- Carry 400 A from a breaker's load terminal to the farthest of three bus bars, over the straps of the two other phases.
- Datum: the terminal's M10 bolt, on the terminal's top face. The bus bolt, M12, is at x = −188.2, y = 72.5, on the same level.
- The other straps' M12 bolts are at x = −112 and −35.8 on the line y = 72.5. A socket must reach them from above with this strap in place.
- The breaker's case ends at x = 15 and, toward the bus bars, at y = 38. The way round it is free to x = 95.
- The nearest strap's top crosses at z = 35.5; keep 25.4 mm of air above it. The ceiling is at z = 88.5.
- Insulating combs, 16 mm wide, grip the stack at x = 2 and −69 on the cross run and at y = 36.5 on the side run. Their slots take 36.6 mm of coated width.
- Fault: about 35 kN/m between straps.
- 2,000 a year.

The strap leaves the terminal, steps up, turns round the case, crosses both other phases and steps down to its bar. Copper 38 × 5 mm raised by 61 mm leaves 25.5 mm of air to the strap below. Aluminium would have to be thicker and would eat into that gap.

Where the strap crosses the two lower bolts it widens to 66 mm round a 28 mm eye. The socket passes, and 38 mm of copper remain beside it. The least copper lies between the eye and the corners where the strap widens: 2 × 15.07 = 30.1 mm, which is 151 mm² or 2.7 A/mm². Notches 2 mm deep seat the combs' closing bars and stop them from sliding. At 16.6 mm wide, the epoxy, 0.3 mm on each side, would leave 16.0 mm: the 16 mm bars would have no play, and bent straps do not line up that well. So the notches are 18 mm wide, and 17.4 mm once coated, which gives a bar 0.7 mm of play on each side. The same bars lie in the two other straps, whose designer is asked for notches of 18 mm as well, before any strap is cut. Beside a notch there remain 36 × 5 = 180 mm², or 2.2 A/mm². Between the two combs on the cross run the fault force is 35 × 0.071 = 2.5 kN.

The outline has eyes and notches and only 2,000 are made, so it is laser cut, and the brake forms a step in each leg. It is tinned, then coated with epoxy except at the joints.

CAD program (build123d, mm):

```python
"""Main strap A. The origin is on the middle bus bar's centre line, level with the breaker's middle pole; the brief's datum, the M10 bolt, is at (112, 63.5, 0)."""

import math
from build123d import *

CLEAR_M10 = 11
CLEAR_M12 = 13.5
PLAY = 0.2  # width of the band in which the inner corners' edges are picked
BUS_PITCH = 76.2
BUS_W = 40
BUS_BOLT_Y = 527
MAIN_X = -26
MAIN_Y = 391
POLE_PITCH = 63.5
POLES = (-POLE_PITCH, 0, POLE_PITCH)
LOAD_BOLT_X = 138
STRAP_W, STRAP_T, STRAP_STEP, STRAP_RISER_X, STRAP_LANE_X = 38, 5, 30.5, 137, 184
STRAP_TAB, STRAP_DROP, STRAP_COAT, STRAP_EYE, STRAP_EYE_L = 14, 25, 0.3, 28, 44
COMB_W = 16
COMB_X, COMB_Y = {3: 114, 2: 43}, {3: 491, 2: 425}  # by the number of straps that they hold
COMB_NOTCH, COMB_PLAY = 2, 1.4  # the notches' depth, and the closing bars' play along the coated strap


def turned(point, angle, about=(0, 0)):
    """A point (x, z), given from a pivot, after the pivot has turned about +y."""
    c, s = math.cos(math.radians(angle)), math.sin(math.radians(angle))
    return (about[0] + point[0] * c + point[1] * s, about[1] - point[0] * s + point[1] * c)


def less(a, b):
    return (a[0] - b[0], a[1] - b[1])


def heading(a, b):
    return math.degrees(math.atan2(b[1] - a[1], b[0] - a[0]))


def spaced(count, pitch):
    return [(k - (count - 1) / 2) * pitch for k in range(count)]


def slope(angle):
    return math.tan(math.radians(angle))


SIDES = (-1, 1)
UP = (Align.CENTER, Align.CENTER, Align.MIN)
CUT = Mode.SUBTRACT
PHASES = spaced(3, BUS_PITCH)


def discs(plane, d, places):
    with BuildSketch(plane) as sketch:
        with Locations(*places):
            Circle(d / 2)
    return sketch.sketch


def patch(z, xs, width, ys=(0,), radius=0):
    """Level rectangles from xs[0] to xs[1], one about each y."""
    with BuildSketch(Plane.XY.offset(z)) as sketch:
        with Locations(*[(sum(xs) / 2, y) for y in ys]):
            if radius:
                RectangleRounded(abs(xs[1] - xs[0]), width, radius)
            else:
                Rectangle(abs(xs[1] - xs[0]), width)
    return sketch.sketch


def about(x, length):
    return (x - length / 2, x + length / 2)


def strip(plane, start, way, moves, t):
    """The section of a bent strip. Its middle line leaves start at the angle way; a move is a length, or (angle to the left, inside radius)."""
    with BuildSketch(plane) as sketch:
        with BuildLine():
            tips = []
            for side in SIDES:
                angle = way
                first = at = turned((0, side * t / 2), -angle, start)
                for move in moves:
                    if isinstance(move, tuple):
                        centre = turned((0, math.copysign(move[1] + t / 2, move[0]) - side * t / 2), -angle, at)
                        half, to = (turned(less(at, centre), -move[0] * share, centre) for share in (0.5, 1))
                        ThreePointArc(at, half, to)
                        angle += move[0]
                    else:
                        to = turned((move, 0), -angle, at)
                        Line(at, to)
                    at = to
                tips.append((first, at))
            for pair in zip(*tips):
                Line(*pair)
        make_face()
    return sketch.sketch


def folds(points, t, radius):
    """The flats and bends of a strip whose middle line has these corners."""
    ways = [heading(a, b) for a, b in zip(points, points[1:])]
    bends = [0, *((b - a + 180) % 360 - 180 for a, b in zip(ways, ways[1:])), 0]
    setbacks = [(radius + t / 2) * slope(abs(bend) / 2) for bend in bends]
    moves = []
    for k in range(len(ways)):
        moves += [math.dist(points[k], points[k + 1]) - setbacks[k] - setbacks[k + 1], (bends[k + 1], radius)]
    return moves[:-1]


def folded(plane, points, t, radius=None):
    """A sheet section along the corners of its middle line, bent at one thickness unless a radius is given."""
    return strip(plane, points[0], heading(*points[:2]), folds(points, t, radius or t), t)


phase = 0

pole_y, bus_x, bus_y = POLES[2 - phase], PHASES[phase], BUS_BOLT_Y - MAIN_Y
bolt_x, rise, low = MAIN_X + LOAD_BOLT_X, (2 - phase) * STRAP_STEP, STRAP_T / 2
legs = ((pole_y, bolt_x - STRAP_TAB, STRAP_RISER_X), (bus_y, bus_x - BUS_W / 2, bus_x + STRAP_DROP))
with BuildPart() as strap:
    extrude(patch(rise, about(STRAP_LANE_X, STRAP_W), bus_y - pole_y + STRAP_W, [(pole_y + bus_y) / 2], radius=2 * STRAP_T), STRAP_T)
    for y, toe, riser in legs:
        step = [(riser, low), (riser, low + rise)] if rise else []
        extrude(folded(Plane.XZ.offset(-y), [(toe, low), *step, (STRAP_LANE_X, low + rise)], STRAP_T), STRAP_W / 2, both=True)
    inner = STRAP_LANE_X - STRAP_W / 2
    fillet(strap.edges().filter_by(Axis.Z).filter_by_position(Axis.X, *about(inner, PLAY)), STRAP_T)
    for x in PHASES[phase + 1:]:
        extrude(patch(rise, about(x, STRAP_EYE_L), STRAP_W + STRAP_EYE, [bus_y], 2 * STRAP_T), STRAP_T)
        extrude(discs(Plane.XY.offset(rise), STRAP_EYE, [(x, bus_y)]), STRAP_T, mode=CUT)
    for straps in COMB_X:
        with Locations(Pos(inner, COMB_Y[straps] - MAIN_Y), Pos(COMB_X[straps], bus_y - STRAP_W / 2) * Rot(0, 0, 90)):
            Box(2 * COMB_NOTCH, COMB_W + 2 * STRAP_COAT + COMB_PLAY, STRAP_T + rise, align=UP, mode=CUT)
    extrude(discs(Plane.XY, CLEAR_M10, [(bolt_x, pole_y)]), STRAP_T, mode=CUT)
    extrude(discs(Plane.XY, CLEAR_M12, [(bus_x, bus_y)]), STRAP_T, mode=CUT)

result = strap.part
```
